Air leaks in where a drive module passes through the roof of a suction chamber. Seal that joint; the vacuum is 2.8 kPa, and water gets there.

Origin: the middle of the module's track, x along it, y across. The roof's opening is 125.6 x 26.6 mm, centred. A branch 25 mm wide, centred on x = 45.15, runs out from it to y = -32.3. The module's flange covers the opening's edge by 4.2 mm along the long sides and at the branch's end, by at least 4.7 mm at the two short ends, and by 3.9 mm beside the branch. Hard screw bosses elsewhere hold flange and roof 0.9 mm apart, and moulded faces may be a few tenths out. The screws shouldn't have to fight the seal. Two modules per robot make 60,000 joints a year. The joint is opened only for repair.

The joint is flat, hardly moves and has a gap that hard bosses set, so a flat ring is enough. I cut it from closed-cell foam with a steel-rule die; an open-cell foam would pass air and soak up water.

The sheet is 1.5 mm thick and is squeezed to 0.9 mm, by 40 %. If the faces are 0.3 mm further apart somewhere, it is still squeezed by a fifth. Foam this soft loads the screws little.

The ring is 4.2 mm wide all round and uses nearly the whole overlap: its inner edge follows the opening, and its outer edge keeps close to the flange's. Beside the branch it stands out by 0.3 mm, which does no harm, as 3.9 mm is still squeezed. It is one piece, with the branch included, so there is no joint in it to leak. The branch is off centre, which shows the fitter which way round it goes.

The model, in OpenSCAD:

```openscad
// Well gasket.

$fn = 96;

PAN_Z = 8;
TRACK_D = 32;
TRACK_PITCH = 5;
TRACK_TEETH = 54;
WHEEL_TEETH = 18;
TRACK_TENSION = 0.3;  // added between the axles: it takes up their play of 0.2, and stretches the cords by 0.07 %
AXLE_X = (TRACK_TEETH - WHEEL_TEETH) * TRACK_PITCH / 4 + TRACK_TENSION / 2;
AXLE_Z = TRACK_D / 2;
WELL_R = 17;
WELL_HALF = 11;
HOUSING_WALL = 2;
PLATE_Z = WELL_HALF + HOUSING_WALL;
FLANGE_W = 4.5;
GEARBOX_R = 14.5;
GEAR_COVER_Z = 32;
eps = 0.01;

// The module's outline where it passes through the roof, widened all round by grow.
module well_outline(grow) {
    reach = AXLE_X + sqrt(pow(WELL_R + HOUSING_WALL, 2) - pow(AXLE_Z - PAN_Z, 2)) + 0.1;
    gears = sqrt(pow(GEARBOX_R, 2) - pow(AXLE_Z - PAN_Z, 2)) + 0.1;
    offset(delta = grow) {
        square([2 * reach, 2 * PLATE_Z], center = true);
        translate([AXLE_X, -GEAR_COVER_Z / 2])
            square([2 * gears, GEAR_COVER_Z], center = true);
    }
}

difference() {
    linear_extrude(height = 1.5)
        well_outline(FLANGE_W);
    translate([0, 0, -eps])
        linear_extrude(height = 1.5 + 2 * eps)
            well_outline(0.3);
}
```
